Design the beam of a linear slide. Datum: middle of the underside at one end; x along, y across, z up.

- A 195 mm slide travels 330 mm inside, between bumpers standing 10 mm in from each end.
- Its rail is 15 mm wide and 540 long, centred at y -8 on a seat at z 10, with nine M4 screws 60 apart. It carries 3,300 N down.
- Moving parts fill y -32 to 32 from z 14 to 60, and reach y 39 between z 44 and 54. A 23 mm neck at y -10 rises out of the top.
- A steel sealing strip, 40 mm wide, lies on top at z 66, centred at y -10, held by magnet strips 4 x 1.5.
- End collars, 110 wide, fix by M6 at (±37.5, 7) and (±42, 60), with 5 mm dowels at (±29.5, 7).
- The frame holds the beam by M6 nuts, DIN 508 size 8, at both sides.
- Three magnetic switches sit in an 8 mm T-slot at z 51 in the +y side. Their wings, 10.4 x 5, enter it at x 155 and 400.
- With the slide's middle at x 212.5, a key reaches its belt clamp's screws through the +y side at x 137.5, 167.5, 257.5 and 287.5, z 37, and a 6 mm grease nozzle its nipples at x 187.5 and 237.5, z 28.5. Plugs for 8 mm holes close these ways.

We need 400 a year; other lengths will follow.

Slide, travel and bumpers add up to 195 + 330 + 20 = 545 mm. Because other lengths follow, the section is an extrusion in 6063-T6, 108 x 66 mm with 4 mm walls, 3 mm behind the side slots, and one die serves them all.

It is extruded as a closed hollow, which spares the die a long tongue. The top is then milled open 26 mm wide. That leaves 1.5 mm on each side of the neck, and the strip overlaps by 7 mm a side. Grooves 1.7 mm deep sink the magnet strips below the top.

The rail seat is milled in the same set-up, with a shoulder 2.5 mm high to align the rail. A slot under the seat takes a threaded steel strip, so the beam needs no tapped holes for the rail. The M6 ports run the full length and need only tapping at the ends. The lower side slots follow DIN 650 size 8 in width; at 11.5 mm deep they are shallower, but still hold the nuts.

The end collars close both ends of these slots, and a nut 13 mm square does not pass the 8 mm mouth: it is 5 mm too wide. So each lower slot has an entry milled through its 4.5 mm lips, 14.2 mm high and 24 mm long with round ends, centred at x 40, z 10. There the lips can't hold a nut, so the frame's screws belong at x 59 or beyond.

CAD program (CadQuery, mm):

```python
"""Body."""

import math
import cadquery as cq

BODY_L, BODY_W, BODY_H = 545, 108, 66
GUIDE_Y = -10  # strip and carriage
RAIL_Y = -8
BELT_Z = 37
CARRIAGE_X = 212.5
WALL = 4
BODY_R = 3
SLOT_W, FIXING_Z, SLOT_Z = 8, 10, 51  # the lower T-slots fix the axis, the upper ones take switches
FIXING_LIP, FIXING_ROOM, FIXING_DEPTH = 4.5, 14.5, 11.5
SLOT_LIP, SLOT_ROOM, SLOT_DEPTH, SLOT_BACK = 2, 12, 6, 3
MARK_Z, MARK_DEPTH = (3, 41), 0.8
OPENING = 26
PORT_Y, PORT_Z, PORT_BOSS = (37.5, 42), (7, 60), 5.5
LOCATOR_Y, LOCATOR_BOSS = 29.5, 4.5  # the collars' dowels, beside the lower ports
SERVICE_D = 8  # plugged holes in the far wall, for the belt clamp's screws and for greasing
PAD_W, PAD_H, SHOULDER_H = 22, 10, 2.5  # rail seat and its datum shoulder
NUT_W, NUT_T, NUT_Z, NUT_PLAY, NUT_NECK = 10, 5, 2.5, 0.5, 5
BAND_W = 4
BAND_Y = 17
BAND_PLAY = 0.4
BAND_DEPTH = 1.7
RAIL_W = 15
BLOCK_L = 56.8
BLOCK_H = 24
BLOCK_X = 60
NIPPLE_OUT = 6.6
NIPPLE_DOWN = 5.5
GREASE_X = BLOCK_X - BLOCK_L / 2 - NIPPLE_OUT
GREASE_Z = PAD_H + BLOCK_H - NIPPLE_DOWN
DOWEL_D = 5
DOWEL_L = 12
CLAMP_SCREW_X = (45, 75)  # through holes punched in two of the belt's teeth
ENTRY_X, ENTRY_D = (155, 155, 400), 12  # where each switch's wings pass the slot's lips
FIXING_ENTRY_X, FIXING_ENTRY_L, FIXING_ENTRY_H = 40, 24, 14.2  # where the frame's nuts pass the lower slots' lips
PITCH = {3: 0.5, 4: 0.7, 5: 0.8, 6: 1, 8: 1.25, 12: 1.5}  # coarse threads, except M12, which is fine
DRILL_POINT = 118
EAST = (1, 0, 0)
WEST = (-1, 0, 0)
SOUTH = (0, -1, 0)
BOTH = (-1, 1)


def corners(outline):
    """For each corner: where its arc begins, its middle and where it ends."""
    points = [cq.Vector(u, v) for u, v, _ in outline]
    for k, (_, _, radius) in enumerate(outline):
        here = points[k]
        back, on = (points[k - 1] - here).normalized(), (points[(k + 1) % len(points)] - here).normalized()
        half = back.getAngle(on) / 2
        leg = radius / math.tan(half)
        middle = here + (back + on).normalized() * (radius / math.sin(half) - radius) if radius else here
        yield here + back * leg, middle, here + on * leg


def draw(sketch, outline):
    """Adds an outline's wire to the workplane."""
    turns = list(corners(outline))
    at = turns[-1][2]
    sketch = sketch.moveTo(at.x, at.y)
    for start, middle, end in turns:
        if (start - at).Length > 1e-6:
            sketch = sketch.lineTo(start.x, start.y)
        if (end - start).Length > 1e-6:
            sketch = sketch.threePointArc((middle.x, middle.y), (end.x, end.y))
        at = end
    return sketch.close()


def flipped(outline):
    return [(-u, v, r) for u, v, r in reversed(outline)]


def drill(points, way, d, depth):
    """Cutters for blind holes, with the drill's point."""
    r = d / 2
    tip = depth + r / math.tan(math.radians(DRILL_POINT / 2))
    cutter = (
        cq.Workplane("XZ")
        .polyline([(0, 0), (r, 0), (r, depth), (0, tip)])
        .close()
        .revolve(360, (0, 0, 0), (0, 1, 0))
        .val()
    )
    return cq.Compound.makeCompound([cutter.moved(cq.Location(cq.Plane(point, normal=way))) for point in points])


def t_slot(z, lip, room, depth):
    face = BODY_W / 2
    half = [(face, SLOT_W / 2, 0.6), (face - lip, SLOT_W / 2, 0.4), (face - lip, room / 2, 0.4), (face - depth, room / 2, 0.6)]
    return [(y, z - h, r) for y, h, r in half] + [(y, z + h, r) for y, h, r in reversed(half)]


def body_outside():
    face = BODY_W / 2
    low, high = [[(face, z - MARK_DEPTH, 0), (face - MARK_DEPTH, z, 0), (face, z + MARK_DEPTH, 0)] for z in MARK_Z]
    side = [(face, 0, 1), *low, *t_slot(FIXING_Z, FIXING_LIP, FIXING_ROOM, FIXING_DEPTH), *high, *t_slot(SLOT_Z, SLOT_LIP, SLOT_ROOM, SLOT_DEPTH), (face, BODY_H, BODY_R)]
    grooves = []
    for y in (GUIDE_Y + BAND_Y, GUIDE_Y - BAND_Y):
        half = (BAND_W + BAND_PLAY) / 2
        grooves += [(y + half, BODY_H, 0), (y + half, BODY_H - BAND_DEPTH, 0), (y - half, BODY_H - BAND_DEPTH, 0), (y - half, BODY_H, 0)]
    return side + grooves + flipped(side)


def body_inside():
    """The cavity."""
    foot, ledge = LOCATOR_Y - LOCATOR_BOSS, PORT_Z[0] + PORT_BOSS
    fixing, over = BODY_W / 2 - FIXING_DEPTH - SLOT_BACK, FIXING_Z + FIXING_ROOM / 2 + SLOT_BACK
    back, under = BODY_W / 2 - SLOT_DEPTH - SLOT_BACK, SLOT_Z - SLOT_ROOM / 2 - SLOT_BACK
    wall, boss, high = BODY_W / 2 - WALL, PORT_Y[1] - PORT_BOSS, PORT_Z[1] - PORT_BOSS
    side = [(foot, WALL, 2), (foot, ledge, 5), (fixing, ledge, 2), (fixing, over, 3), (wall, over, 2), (wall, under, 2), (back, under, 2), (back, high, 2), (boss, high, 5),
            (boss, BODY_H - WALL, 2)]
    room, top = (NUT_W + NUT_PLAY) / 2, NUT_Z + NUT_T
    pad = [(-PAD_W / 2, WALL, 2), (-PAD_W / 2, PAD_H, 1), (-NUT_NECK / 2, PAD_H, 0), (-NUT_NECK / 2, top, 0), (-room, top, 0), (-room, NUT_Z - NUT_PLAY, 0.4),
           (room, NUT_Z - NUT_PLAY, 0.4), (room, top, 0), (NUT_NECK / 2, top, 0), (NUT_NECK / 2, PAD_H, 0), (RAIL_W / 2, PAD_H, 0),
           (RAIL_W / 2, PAD_H + SHOULDER_H, 0), (PAD_W / 2, PAD_H + SHOULDER_H, 1), (PAD_W / 2, WALL, 2)]
    return side + flipped(side) + [(RAIL_Y + y, z, r) for y, z, r in pad]


PORTS = [(j * y, z) for j in BOTH for y, z in zip(PORT_Y, PORT_Z)]
PORT_D = 6 - PITCH[6]
PORT_THREAD_DEPTH = 14 + 1.5 * PITCH[6] + 0.1
LOCATORS = [(j * LOCATOR_Y, PORT_Z[0]) for j in BOTH]
LOCATOR_DEPTH = DOWEL_L / 2 + 1
SWITCH_ENTRIES = [(x, BODY_W / 2, SLOT_Z) for x in sorted(set(ENTRY_X))]
SERVICE_AT = [(x, BELT_Z) for x in CLAMP_SCREW_X] + [(GREASE_X, GREASE_Z)]
SERVICE_HOLES = [(CARRIAGE_X + i * x, z) for i in BOTH for x, z in SERVICE_AT]

profile = draw(draw(cq.Workplane("YZ"), body_outside()), body_inside())
body = profile.pushPoints(PORTS).circle(PORT_D / 2).extrude(BODY_L)
body = body.cut(cq.Workplane("YZ").center(GUIDE_Y, BODY_H).rect(OPENING, 3 * WALL).extrude(BODY_L))

for j in BOTH:  # the collars close the slots' ends, so the frame's nuts go in from the sides
    body = body.cut(
        cq.Workplane("XZ", origin=(FIXING_ENTRY_X, j * BODY_W / 2, FIXING_Z))
        .slot2D(FIXING_ENTRY_L, FIXING_ENTRY_H)
        .extrude(j * (FIXING_LIP + 0.2))
    )

for x, way in ((0, EAST), (BODY_L, WEST)):
    body = body.cut(
        cq.Workplane("YZ", origin=(x, 0, 0)).pushPoints(PORTS).circle(6 / 2).extrude(way[0] * PORT_THREAD_DEPTH)
    )
    body = body.cut(drill([(x, y, z) for y, z in LOCATORS], way, DOWEL_D, LOCATOR_DEPTH))

body = body.cut(drill(SWITCH_ENTRIES, SOUTH, ENTRY_D, SLOT_LIP + 0.2))
body = body.cut(
    cq.Workplane("XZ", origin=(0, BODY_W / 2, 0)).pushPoints(SERVICE_HOLES).circle(SERVICE_D / 2).extrude(WALL + 1)
)

result = body
```
